The rear of an outdoor resistor cabinet opens for service through one removable panel that also lets hot air out.

Requirements, from the centre of the fixing pattern on the flanges' outer face:
- Six M6 nuts sit in the flanges at x ±419 mm, and at heights of 0 and ±219.
- The opening between the flanges is 762 mm wide.
- The floor's top face is 257 mm below the centre; bolt heads begin 277 mm below. A drip strip sits 267.5 mm above.
- Live elements stand 68 mm behind the flange face. Nothing on the panel may reach more than 20 mm inward.
- At least 0.02 m² of outlet, closed to a 12.5 mm probe and to rain at up to 60° from the vertical.
- It bears only its own weight and the wind, and one person must be able to lift it off.
- Sheet temperature is estimated at 165 °C, to be tested.
- Make 300 a year.

Air must leave through this panel and rain must not enter, so it has 48 louvres with level mouths that face down. A falling drop would have to rise to get in. Each mouth is about 5.5 mm deep and 83 mm wide, which keeps out the probe and gives some 0.022 m² in all. The hoods are alike, so one punch tool forms them, a stroke each.

The panel is galvanised sheet, 876 x 533 x 1.52 mm, and weighs about 5.6 kg (0.876 × 0.533 × 0.00152 × 7,850). It overlaps the flanges for its six screws and reaches 9.5 mm below the floor's top face.

Between the flanges the top edge has no support. A 19 mm return, folded inward, stiffens it and reaches only 17.5 mm past the flange face. It is 756 mm long, so it enters the 762 mm opening with 3 mm to spare at each side. Beyond its ends the sheet is cut 5 mm lower, past the 4 mm depth of the bend, so the fold ends cleanly.

The part in FreeCAD (millimetres):

```python
"""Rear cover, drawn lying flat: y is up on the cabinet, z points outward, and z = 0 is the flanges' outer face."""

import math

import FreeCAD as App
import Part
from FreeCAD import Vector

LIGHT = 1.52
BEND_R = 2.5
CLEAR = {3: 3.2, 6: 7, 10: 11, 12: 13.5}  # hole for each bolt size
WIDTH = 914
FLANGE = 76
EDGE = FLANGE / 2
CORNER_X = WIDTH / 2 - EDGE
COVER_L = 876
COVER_H = 533
SCREW_PITCH = 219
RETURN_L, RETURN_W, RETURN_NOTCH = 756, 19, 5  # stiffens a cover's top edge
LOUVRE_L, LOUVRE_W, LOUVRE_H, LOUVRE_GRID = 92, 16, 7, (108, 51, 6, 8)


def grid(dx, dy, nx, ny):
    """The points of a grid centred on the origin."""
    return [
        Vector((i - (nx - 1) / 2) * dx, (j - (ny - 1) / 2) * dy, 0)
        for i in range(nx)
        for j in range(ny)
    ]


def strip(top, drop, width, t=LIGHT, radius=BEND_R):
    """A bent strip, flat from y = 0 and then down at y = top."""
    x = -width / 2
    bend_y = top - t - radius

    def at(y, z):
        return Vector(x, y, z)

    def bend(r):
        d = r * math.sqrt(0.5)
        return Part.Arc(at(bend_y, r - radius), at(bend_y + d, d - radius), at(bend_y + r, -radius)).toShape()

    edges = [
        Part.LineSegment(at(0, 0), at(bend_y, 0)).toShape(),
        bend(radius),
        Part.LineSegment(at(top - t, -radius), at(top - t, t - drop)).toShape(),
        Part.LineSegment(at(top - t, t - drop), at(top, t - drop)).toShape(),
        Part.LineSegment(at(top, t - drop), at(top, -radius)).toShape(),
        bend(radius + t),
        Part.LineSegment(at(bend_y, t), at(0, t)).toShape(),
        Part.LineSegment(at(0, t), at(0, 0)).toShape(),
    ]
    return Part.Face(Part.Wire(edges)).extrude(Vector(width, 0, 0))


def hood():
    """The room under one louvre, open toward -y."""
    x, y = LOUVRE_L / 2, LOUVRE_W / 2
    front = Part.makePolygon([
        Vector(-x, -y, 0),
        Vector(x, -y, 0),
        Vector(x - LOUVRE_H, -y, LOUVRE_H),
        Vector(-x + LOUVRE_H, -y, LOUVRE_H),
        Vector(-x, -y, 0),
    ])
    side = Part.makePolygon([
        Vector(-x, -y, 0),
        Vector(-x, y, 0),
        Vector(-x, -y, LOUVRE_H),
        Vector(-x, -y, 0),
    ])
    return Part.Face(front).extrude(Vector(0, LOUVRE_W, 0)).common(
        Part.Face(side).extrude(Vector(LOUVRE_L, 0, 0))
    )


cover = Part.makeBox(COVER_L, COVER_H - RETURN_NOTCH, LIGHT, Vector(-COVER_L / 2, -COVER_H / 2, 0))
cover = cover.fuse(strip(COVER_H / 2, RETURN_W, RETURN_L)).removeSplitter()

holes = [
    Part.makeCylinder(CLEAR[6] / 2, LIGHT + 2, point - Vector(0, 0, 1))
    for point in grid(2 * CORNER_X, SCREW_PITCH, 2, 3)
]
cover = cover.cut(holes)

louvre = hood()
places = grid(*LOUVRE_GRID)
cover = cover.fuse([louvre.translated(point + Vector(0, 0, LIGHT)) for point in places]).removeSplitter()
cover = cover.cut([louvre.translated(point) for point in places])

result = cover.removeSplitter()
Part.show(result)
```
